A loose cover plate closes a switch opening in a freezer's base and is held by one cam lock near its top. The part wanted here sits on the plate's back and centres it in the opening.

- Opening: 36 mm wide, 113 mm high, in a 2 mm post. Its centre is the datum, and the plate's steel back lies on the post's front face.
- Sideways play of the plate: 0.5 mm in all. Drop: 0.5 mm at most.
- The plate goes in and comes out straight to the front, by hand.
- The lock sits 45 mm above the datum; its cam sweeps a radius of 17.3 mm and must turn freely.
- Switch rockers behind the opening come to within 19.9 mm of the post's front face. Do not touch them.
- Quantity: 2,000 a year.

Three edges of the opening can centre the plate: the two sides and the bottom. The guide is therefore a small tray with walls on those three edges and none at the top, where the lock sits.

It is 35.5 mm wide in the 36 mm opening, which gives the 0.5 mm of side play. Its lower wall stands 56 mm below the centre, 0.5 mm above the opening's edge. The 70 mm length ends 14 mm above the centre; the cam's sweep comes down to 27.7 mm, so it turns freely.

The walls are 10 mm deep. They pass well through the 2 mm post, so the plate is guided before it lands, and they stay about 10 mm clear of the rockers.

The tray is laser-cut and bent from 1.2 mm DC01, with the corners left open. Its flat floor gives room for spot welds to the steel plate, and both are then powder-coated.

The part in OpenSCAD (millimetres):

```openscad
// Hatch guide, seen from inside the base. The origin is the middle of the tray's
// face on the plate, 21 mm below the datum; y points up and z into the base.

$fn = 96;

COVER_T = 1.2;
HATCH_W = 44;

width = HATCH_W - 8.5;
height = 70;
t = COVER_T;
walls = [10, 0, 10, 10];  // right, top, left, bottom

half = [width / 2, height / 2, width / 2, height / 2];
flat = [for (k = [0:3]) half[k] - (walls[k] > 0 ? 2 * t : 0)];
wide = [for (k = [0:3]) half[k] - (walls[k] > 0 ? t + 0.1 : 0)];

module block(x0, x1, y0, y1, z0, z1) {
    translate([x0, y0, z0])
        cube([x1 - x0, y1 - y0, z1 - z0]);
}

function arc(x, y, r, from, to) =
    let (steps = $fn / 4)
    [for (i = [0:steps]) let (a = from + (to - from) * i / steps)
        [x + r * cos(a), y + r * sin(a)]];

// Section of a sheet bent up at its right end, with inside radius t.
module strip(edge, wall) {
    bend = edge - 2 * t;
    polygon(concat(
        [[bend - t, 0]],
        arc(bend, 2 * t, 2 * t, -90, 0),
        [[edge, wall], [edge - t, wall]],
        arc(bend, 2 * t, t, 0, -90),
        [[bend - t, t]]
    ));
}

union() {
    block(-flat[2], flat[0], -flat[3], flat[1], 0, t);
    for (k = [0:3])
        if (walls[k] > 0) {
            before = (k + 3) % 4;
            after = (k + 1) % 4;
            edge = half[k];
            rotate([0, 0, 90 * k]) {
                translate([0, flat[after], 0])
                    rotate([90, 0, 0])
                        linear_extrude(height = flat[before] + flat[after])
                            strip(edge, walls[k]);
                block(edge - t, edge, -wide[before], wide[after], 2 * t, walls[k]);
            }
        }
}
```
